This part closes the underside of a 249 g folding camera drone. Datum: ground z 0, centre line x 0, nose toward -y; millimetres.

- Body: flat rim at z 9.8, 40 wide, y -28.5 to 56.3. Its bosses take 1.7 mm screws, heads 3.2, at (±17.8, -21) and (±14.4, 49.2).
- Battery: 68 g, 30.8 wide, underside at z 17.5. It slides in along y and needs carrying from below between y -17 and 29.
- Video board, 1.5 W, and optical sensor: undersides at z 8.4, 1.4 mm screws at (10.5, -20.5), (-10.5, 8.5) and (±7, 21). The board needs outside air. The sensor's 5.4 lens looks down at (0, 21).
- Four rubber pads: tops at z 1.6, stems 3.3 x 1.2 x 2.6, at (±10, 41) and (±10.5, -14.5). One may take 12 N.

Every gram counts. 30,000 a year.

Weight and the number of things to hold decide this part. It is a shallow ABS tray, injection moulded, so that rails, posts and sockets come in one shot. Floor and sides are 1 mm thick, with the floor's underside at z 3.5.

The screw heads sink in wells that open downward, the way the mould opens, so they need no slide. They bear at z 8.6 and leave 1.2 mm of plastic under the rim. The two front wells also open to the side.

Two rails at x ±14.2 reach z 17.4, 0.1 mm under the battery. It needs support only near their ends, so they dip in the middle to save weight.

Fifteen slots of 7.5 x 1.6 mm give the video board about 170 mm² of opening. The sensor looks through a 6.4 mm hole. Each foot socket is 3.4 x 1.3 mm in a boss thicker than the floor, which spreads the 12 N. The boss widens upward by 2° only as far as the floor; above z 4.5 its sides lean in by 1°. If it widened all the way, the 0.9 mm of it above the floor would be undercut by 0.03 mm a side and drag on the upper half of the mould.

The part in CadQuery (millimetres):

```python
"""Belly cover."""

import math
import cadquery as cq


def pairs(x, ys):
    """Places at +x and -x for each y."""
    return [(side * x, y) for y in ys for side in (1, -1)]


DRAFT = 0.7
BELLY_Z = 3.5
HULL_Z = 9.8
HULL_HALF = 20.2
HULL_FRONT_Y = -28.5
FOOT_H = 1.6
CLEAR = 1.9
WELL = 3.8
FINE_PILOT = 1.1
FINE_BOSS = 3.2
BELLY_SCREWS = [*pairs(17.8, [-21]), *pairs(14.4, [49.2])]
BELLY_SCREW_Z = HULL_Z - 1.2
PAD = (5, 2.6)
PAD_STEM = (3.4, 1.3, 2.8)
PACK_Z = 17.5
BAY_END_Y = 29
RAIL_X = 14.2
VIDEO_SCREWS = [(10.5, -20.5), (-10.5, 8.5)]
FLOW_Y = 21
FLOW_SCREWS = pairs(7, [21])
MODULE_Z = 8.4
BELLY_FEET = [*[(at, 0) for at in pairs(10, [41])], *[(at, 90) for at in pairs(10.5, [-14.5])]]  # place and turn; the front pair keeps the folded aircraft off its camera


def slope(degrees):
    return math.tan(math.radians(degrees))


def whole(half):
    """A symmetric outline from its +x half."""
    return [*half, *[(-p[0], *p[1:]) for p in reversed(half)]]


def oblong(width, height, radius=0, at=(0, 0)):
    return [(at[0] + i * width / 2, at[1] + j * height / 2, radius) for i, j in ((1, -1), (1, 1), (-1, 1), (-1, -1))]


def span(x0, x1, y0, y1, radius=0):
    return oblong(x1 - x0, y1 - y0, radius, ((x0 + x1) / 2, (y0 + y1) / 2))


def inset(corners, by):
    """The convex, counterclockwise outline moved inward."""
    spots = [cq.Vector(x, y, 0) for x, y, _ in corners]
    moved = []
    for i, spot in enumerate(spots):
        u = (spot - spots[i - 1]).normalized()
        v = (spots[(i + 1) % len(spots)] - spot).normalized()
        spot = spot + (v - u) * (by / u.cross(v).z)
        radius = corners[i][2]
        moved.append((spot.x, spot.y, radius and max(radius - by, 0.25)))
    return moved


def outline(corners, depth=0):
    """A closed wire through the corners, each rounded by its radius."""
    spots, bends = [cq.Vector(x, y, depth) for x, y, _ in corners], []
    for i, spot in enumerate(spots):
        radius = corners[i][2]
        u = (spots[i - 1] - spot).normalized()
        v = (spots[(i + 1) % len(spots)] - spot).normalized()
        half = u.getAngle(v) / 2
        reach = radius / math.tan(half)
        middle = spot + (u + v).normalized() * (radius / math.sin(half) - radius)
        bends.append((spot + u * reach, middle, spot + v * reach))
    edges = []
    for bend, following in zip(bends, bends[1:] + bends[:1]):
        if (bend[0] - bend[2]).Length > 1e-6:
            edges.append(cq.Edge.makeThreePointArc(*bend))
        edges.append(cq.Edge.makeLine(bend[2], following[0]))
    return cq.Wire.assembleEdges(edges)


def block(corners, start, end, draft=DRAFT):
    """The outline at start, drawn to end with its sides leaning in by the draft."""
    drawn = inset(corners, abs(end - start) * slope(draft))
    return cq.Workplane(obj=cq.Solid.makeLoft([outline(corners, start), outline(drawn, end)], True))


def post(at, diameter, top, bottom, draft=DRAFT):
    """A round boss or core pin that has its diameter at the top and widens downward."""
    length = top - bottom
    return cq.Workplane(
        obj=cq.Solid.makeCone(
            diameter / 2,
            diameter / 2 + length * slope(draft),
            length,
            cq.Vector(at[0], at[1], top),
            cq.Vector(0, 0, -1),
        )
    )


def belly_plan(depth=0.0):
    return inset(whole([(HULL_HALF - 0.1, HULL_FRONT_Y, 2.5), (HULL_HALF - 0.3, 54.2, 2.5), (10, 56.3, 60)]), depth)


def belly_form(depth=0.0):
    """The tray as a solid; with a depth, the room inside walls of that thickness."""
    levels = [(HULL_Z + depth, 0), (7.5 + depth / 3, 0.2), (BELLY_Z + depth, 2.3 - depth / 3)]
    return cq.Workplane(obj=cq.Solid.makeLoft([outline(belly_plan(depth + step), z) for z, step in levels], True))


def pad_socket():
    return (
        cq.Workplane("XY", origin=(0, 0, -1))
        .box(PAD_STEM[0], PAD_STEM[1], PAD_STEM[2] + 1, centered=(True, True, False))
        .edges("|Z")
        .fillet(0.4)
    )


def belly_wells(grow=0.0):
    """Room for the screw heads; the front ones are open to the side."""
    (x, y), rear = BELLY_SCREWS[0], BELLY_SCREWS[2]
    scallop = block(span(x - WELL / 2 - grow, 30, y - WELL / 2 - grow, y + WELL / 2 + grow, WELL / 2 + grow - 0.1), BELLY_SCREW_Z + grow, 0, -1)
    wells = scallop.union(post(rear, WELL + 2 * grow, BELLY_SCREW_Z + grow, 0, 1))
    return wells.union(wells.mirror("YZ"))


def make_belly_cover():
    """The whole cover, where it sits in the aircraft: z 0 is the ground."""
    floor = BELLY_Z + 1
    cover = belly_form().cut(belly_form(1).cut(belly_wells(1.2)))

    # the battery's rails dip in the middle, to save weight
    dip = (
        cq.Workplane("YZ")
        .polyline([(-11, PACK_Z), (-1, HULL_Z - 3), (13, HULL_Z - 3), (21, PACK_Z)])
        .close()
        .extrude(20)
    )
    rail = block(span(RAIL_X - 0.6, RAIL_X + 0.6, -17.5, BAY_END_Y), PACK_Z - 0.1, floor - 0.5, -0.6).cut(dip)
    cover = cover.union(rail).union(rail.mirror("YZ"))

    for at in VIDEO_SCREWS + FLOW_SCREWS:
        cover = cover.union(post(at, FINE_BOSS, MODULE_Z, floor - 0.5))

    # widest within the floor, so that both halves of the mould draw off it
    boss = oblong(PAD[0] + 1, PAD[1] + 1, 1)
    foot = block(boss, FOOT_H, floor - 0.2, -2).union(block(boss, floor - 0.5, floor + 0.9, 1))
    for at, turn in BELLY_FEET:
        cover = cover.union(foot.rotate((0, 0, 0), (0, 0, 1), turn).translate((*at, 0)))

    cover = cover.cut(belly_wells())
    cover = cover.cut(cq.Workplane("XY").pushPoints(BELLY_SCREWS).circle(CLEAR / 2).extrude(HULL_Z + 1))
    cover = cover.cut(
        cq.Workplane("XY", origin=(0, 0, floor))
        .pushPoints(VIDEO_SCREWS + FLOW_SCREWS)
        .circle(FINE_PILOT / 2)
        .extrude(MODULE_Z + 1 - floor)
    )
    for at, turn in BELLY_FEET:
        cover = cover.cut(pad_socket().rotate((0, 0, 0), (0, 0, 1), turn).translate((*at, FOOT_H)))

    # air slots under the video module, and the flow sensor's window
    slots = cq.Workplane("XY", origin=(0, -6, BELLY_Z - 0.5)).rarray(3.4, 9.5, 5, 3).slot2D(7.5, 1.6, 90).extrude(2)
    window = cq.Workplane("XY", origin=(0, FLOW_Y, BELLY_Z - 0.5)).circle(3.2).extrude(2)
    return cover.cut(slots).cut(window)


result = make_belly_cover()
```
